Design the housing that ties a robot's upper arm to its elbow drive. Take the joint axis as z, with z = 0 on the face of the turning forearm link, and x towards the upper arm.

The gear, Ø160, and the motor's flange end at z = 78. Eight M8 screws on Ø144 pull them against the housing. Two M5 screws hold them together until then: their Ø8.5 heads stand 5 mm above z = 78 at (0, ±72), and so does a Ø5 dowel at (-72, 0). The motor goes on back at Ø128. Its leads pass 113 mm from the axis on the -x side. A lip seal of Ø169 sits between z = 2 and 8.

The arm's collar meets a flat at x = 98, centred on z = 95: pilot Ø42, ten M10 on Ø68, one Ø6 dowel on that circle. Three Ø5.5 cables come in through the pilot. A cover closes the back on a plane through z = 192 that rises 10° towards the arm, with M4 screws at (58, ±54) and (-105, ±46).

Peak torque is 1,070 N·m. Dust must stay out, to IP54. We make 200 a year.

A round barrel of 89 mm radius encloses gear and seal. From z = 22 on it is drawn out 41 mm to -x, which gives the motor leads their lane. A branch of 87 mm radius, blended in at 6 mm, carries the arm's flat.

At 200 a year a sand casting in A356 beats a 23 kg billet. One core forms the inside, with 6 mm walls. The floor under the oval slopes with the outside, so it does not become a thick wedge.

A ledge behind the gear takes the eight M8 screws, with 10 mm of metal under their heads. Its Ø128 bore centres the housing on the motor. Peak torque asks 1,070 / 0.072 = 14.9 kN of friction there, or 12.4 kN of clamp per screw at 0.15.

The housing is slid over the wired motor from behind. Three Ø4 motor leads and the thermistor's Ø2 lead leave through the motor's side at about z = 151, and the brake's Ø2 lead at z = 182. A plain Ø128 bore leaves them only 0.5 mm, so two slots run right through the ledge, and the leads lie back along the motor while it passes. The slot at -x is 16 mm wide and 4.5 mm deep, for four leads that take 3 × 4 + 2 = 14 mm side by side. The one at (-46, 44) is 4 mm wide and 3 mm deep. The first stops 0.95 mm short of the dowel's hole; that thin wall carries no torque, which the eight screws hold by friction. Lugs and plugs go on the leads afterwards.

The arm's flat is an 18 mm pad, tapped right through. Its worst M10 sees 2 × 1,070 / (10 × 0.034) = 6.3 kN. The seats and faces are machined.

The part in FreeCAD (millimetres):

```python
"""Elbow housing."""

import math
import FreeCAD as App
import Part
from FreeCAD import Vector

PITCH = {3: 0.5, 4: 0.7, 5: 0.8, 6: 1, 8: 1.25, 10: 1.5, 12: 1.75, 16: 2}
TAP_DRILL = {3: 2.5, 4: 3.3, 5: 4.2, 6: 5, 8: 6.8, 10: 8.5, 12: 10.2, 16: 14}
CLEAR = {3: 3.4, 4: 4.5, 5: 5.5, 6: 6.6, 8: 9, 10: 11, 12: 13.5}
SPOT_FACE = {3: 6.5, 4: 8, 5: 10, 6: 11, 8: 15, 10: 18, 12: 20}
DRILL_POINT = 140  # degrees
LEAD_IN = 0.5  # chamfer on pilots, seats and bores
DOWEL_FIT = 0.02  # off the reamer of each pressed dowel, and on that of a loose one
SEAM_GAP = 1  # between a housing and the link that it drives
SEAM_SLANT = 10  # of the cover's seam, degrees
CAST_STOCK = 2
CORE_R = 2.5  # where the ledge meets the wall
BOLTS = 8  # round the circular spline
BOLT_START = 180 / BOLTS
OUT_BOLTS = (10, 18)  # on the arm's flat: count, first angle
STACK_SCREWS = (2, 90)  # hold gear and motor together while the housing is off: count, first angle
STACK_DOWEL = 180  # where the dowel lines up bearing, spline, casing and housing
LEAD_SLOTS = ((180, 16, 4.5), (136, 4, 3))  # in the ledge's bore, for the leads of motor and brake: angle, width, depth
SLOT_R = 1.5  # of the cutter that mills them
PILOT_OVER = 3  # each pilot bore runs this far past its pad
MOUTH_H = 7  # seat of the lip ring
BOSS_H = 24  # cover screw bosses in the housing

radius, branch_r, bulge, axis_z, branch_x = 89, 87, 41, 95, 98
top, seam, step, edge, blend = 242, 192, 22, 12, 6
screw_in, screw_angles, cover_m = 10, (43, 36), 4
wall, pad, boss_r = 6, 18, 7
gear_d, gear_pcd, gear_m, z_spline = 160, 144, 8, 70
pilot_d, out_pcd, out_m, out_thread, out_drill = 42, 68, 10, 21, 23.5
dowel_d, dowel_depth = 6, 8
flange_t, ledge_t, stack_m, case_d = 8, 10, 5, 128

room_r = radius - wall
mouth_d = 2 * room_r + 3
z_ledge = z_spline + flange_t
z_heads = z_ledge + ledge_t
screw_r = radius - screw_in


def polar(r, degrees):
    return r * math.cos(math.radians(degrees)), r * math.sin(math.radians(degrees))


def circle_of(pcd, count, start=0.0):
    return [polar(pcd / 2, start + 360 * k / count) for k in range(count)]


def polygon_face(points):
    return Part.Face(Part.makePolygon(points + points[:1]))


def stepped_hole(*steps, point=False, above=0.0, lead=0.0):
    """A hole down from z = 0 through (diameter, depth) steps; it may end in the drill's point."""
    r, z = steps[0][0] / 2, -lead
    half = [(0, above), (r + lead, above)]
    if lead:
        half.append((r, z))
    for k, (d, depth) in enumerate(steps):
        if k:
            half.append((d / 2, z))
        half.append((d / 2, -depth))
        r, z = d / 2, -depth
    half.append((0, z - point * r / math.tan(math.radians(DRILL_POINT / 2))))
    return polygon_face([Vector(a, 0, b) for a, b in half]).revolve(Vector(0, 0, 0), Vector(0, 0, 1), 360)


def tapped_hole(m, depth, above=0.0):
    """A blind thread, drilled three pitches deeper."""
    return stepped_hole((m, depth), (TAP_DRILL[m], depth + 3 * PITCH[m]), point=True, above=above)


def dowel_hole(d, depth, under=DOWEL_FIT):
    return stepped_hole((d - under, depth + 0.5), point=True)


def output_face():
    """What the arm's collar is screwed to: pilot bore, ten threads and a dowel."""
    holes = [stepped_hole((pilot_d, pad + PILOT_OVER), lead=LEAD_IN)]
    for x, y in circle_of(out_pcd, *OUT_BOLTS):
        thread = stepped_hole((out_m, out_thread), (TAP_DRILL[out_m], out_drill), point=True)
        holes.append(thread.translated(Vector(x, y, 0)))
    holes.append(dowel_hole(dowel_d, dowel_depth).translated(Vector(out_pcd / 2, 0, 0)))
    # the end of the branch: z points out of it, x points up
    face = App.Placement(Vector(branch_x, 0, axis_z), App.Rotation(Vector(1, 0, 1), 180))
    return [hole.transformed(face.toMatrix()) for hole in holes]


def stack_holes(d, z, depth):
    """Holes of diameter d at the two stack screws, and the dowel's."""
    holes = [stepped_hole((d, depth)).translated(Vector(x, y, z)) for x, y in circle_of(gear_pcd, *STACK_SCREWS)]
    x, y = polar(gear_pcd / 2, STACK_DOWEL)
    holes.append(stepped_hole((stack_m + 0.1, depth)).translated(Vector(x, y, z)))
    return holes


def oval(r, z):
    """The plan of a housing's back: round at the branch, drawn out to -x."""
    a, b = Vector(0, -r, z), Vector(0, r, z)
    c, d = Vector(-bulge, r, z), Vector(-bulge, -r, z)
    return Part.Face(Part.Wire([
        Part.Arc(a, Vector(r, 0, z), b).toShape(),
        Part.LineSegment(b, c).toShape(),
        Part.Arc(c, Vector(-bulge - r, 0, z), d).toShape(),
        Part.LineSegment(d, a).toShape(),
    ]))


def barrel(r, start, end):
    """A round barrel, its seam line towards the back."""
    return Part.makeCylinder(r, end - start, Vector(0, 0, start)).rotated(Vector(0, 0, 0), Vector(0, 0, 1), 180)


def oval_back(r, start, end):
    """The back, from the barrel's axis to -x. Its underside rises from the barrel to its rim."""
    low, rim = r - bulge - 2, start + bulge / 4
    half = [(0, start), (low, start), (r, rim), (r, end), (0, end)]
    round_end = polygon_face([Vector(-bulge, a, b) for a, b in half]).revolve(
        Vector(-bulge, 0, 0), Vector(0, 0, 1), 180)
    across = [(low, start), (r, rim), (r, end), (-r, end), (-r, rim), (-low, start)]
    middle = polygon_face([Vector(-bulge, a, b) for a, b in across]).extrude(Vector(bulge, 0, 0))
    return round_end.fuse(middle).removeSplitter()


def edges_at(shape, z):
    return [e for e in shape.Edges if abs(e.CenterOfMass.z - z) < 0.01]


def seam_z(x):
    return seam + x * math.tan(math.radians(SEAM_SLANT))


def cover_screws():
    """Two on the branch side, then two on the bulge."""
    (x0, y0), (x1, y1) = (polar(screw_r, a) for a in screw_angles)
    return [(x0, y0), (x0, -y0), (-bulge - x1, y1), (-bulge - x1, -y1)]


def cover_thread():
    return 1.5 * cover_m + 6


def housing_skin():
    """Barrel, oval back and branch, drawn on past their end faces."""
    branch = Part.makeCylinder(branch_r, branch_x + 20, Vector(0, 0, axis_z), Vector(1, 0, 0))
    skin = barrel(radius, -20, top).fuse(branch)
    # where the branch meets its barrel
    crease = [e for e in skin.Edges if 5 < e.CenterOfMass.x < radius]
    skin = skin.makeFillet(blend, crease)
    back = oval_back(radius, step, top)
    back = back.makeFillet(edge / 2, edges_at(back, step + bulge / 4))
    return skin.fuse(back)


def housing_room():
    """What the core leaves hollow: the gear's room, the ledge's opening, the motor's room and the branch."""
    floor, under, over = step + wall, z_ledge - CAST_STOCK, z_heads + CAST_STOCK
    # the floor follows the outside, so that the wall stays even
    gear_room = barrel(room_r, -60, under).fuse(oval_back(room_r, floor, under)).removeSplitter()
    gear_room = gear_room.makeFillet(CORE_R, edges_at(gear_room, under))
    motor_room = oval(room_r, over).extrude(Vector(0, 0, top))
    motor_room = motor_room.makeFillet(CORE_R, edges_at(motor_room, over))
    opening_r = case_d / 2 - CAST_STOCK
    opening = Part.makeCylinder(opening_r, over - floor, Vector(0, 0, floor))
    branch = Part.makeCylinder(branch_r - wall - 0.5, branch_x - pad, Vector(0, 0, axis_z), Vector(1, 0, 0))
    room = gear_room.fuse([opening, motor_room, branch]).removeSplitter()
    # the ledge that the gear hangs on
    ledge = Part.makeCylinder(2 * radius, over - under, Vector(0, 0, under)).cut(
        Part.makeCylinder(opening_r, over - under, Vector(0, 0, under)))
    room = room.cut(ledge)
    bosses = [Part.makeCylinder(boss_r, top, Vector(x, y, seam_z(x) - BOSS_H)) for x, y in cover_screws()]
    return room.cut(bosses).removeSplitter()


part = housing_skin().cut(housing_room())

# end faces of barrel and branch, and the cover's seam
envelope = polygon_face([
    Vector(-200, -150, SEAM_GAP),
    Vector(branch_x, -150, SEAM_GAP),
    Vector(branch_x, -150, seam_z(branch_x)),
    Vector(-200, -150, seam_z(-200)),
]).extrude(Vector(0, 300, 0))
part = part.common(envelope)

# lip ring's seat, gear's seat and the casing's pilot
upward = App.Rotation(Vector(0, 1, 0), 180)
seats = stepped_hole((mouth_d, MOUTH_H), (gear_d + 2, z_ledge - SEAM_GAP), lead=LEAD_IN)
part = part.cut(seats.transformed(App.Placement(Vector(0, 0, SEAM_GAP), upward).toMatrix()))
pilot = stepped_hole((case_d, ledge_t + CAST_STOCK + 1), lead=LEAD_IN)
part = part.cut(pilot.transformed(App.Placement(Vector(0, 0, z_ledge), upward).toMatrix()))

# lets the ledge pass the motor's leads
for angle, w, depth in LEAD_SLOTS:
    slot = Part.makeBox(2 * depth, w, ledge_t + CAST_STOCK + 1, Vector(-depth, -w / 2, 0))
    slot = slot.makeFillet(SLOT_R, [e for e in slot.Edges if e.BoundBox.ZLength > 1])
    x, y = polar(case_d / 2, angle)
    place = App.Placement(Vector(x, y, z_ledge), App.Rotation(Vector(0, 0, 1), angle))
    part = part.cut(slot.transformed(place.toMatrix()))

bolt_hole = stepped_hole((SPOT_FACE[gear_m], 0), (CLEAR[gear_m], ledge_t + 1), above=CAST_STOCK + 1)
part = part.cut([bolt_hole.translated(Vector(x, y, z_heads)) for x, y in circle_of(gear_pcd, BOLTS, BOLT_START)])
part = part.cut(stack_holes(SPOT_FACE[stack_m], z_heads + CAST_STOCK + 1, ledge_t + CAST_STOCK + 2))
cover_hole = tapped_hole(cover_m, cover_thread(), above=1)
part = part.cut([cover_hole.translated(Vector(x, y, seam_z(x))) for x, y in cover_screws()])
part = part.cut(output_face())

result = part.removeSplitter()
Part.show(result)
```
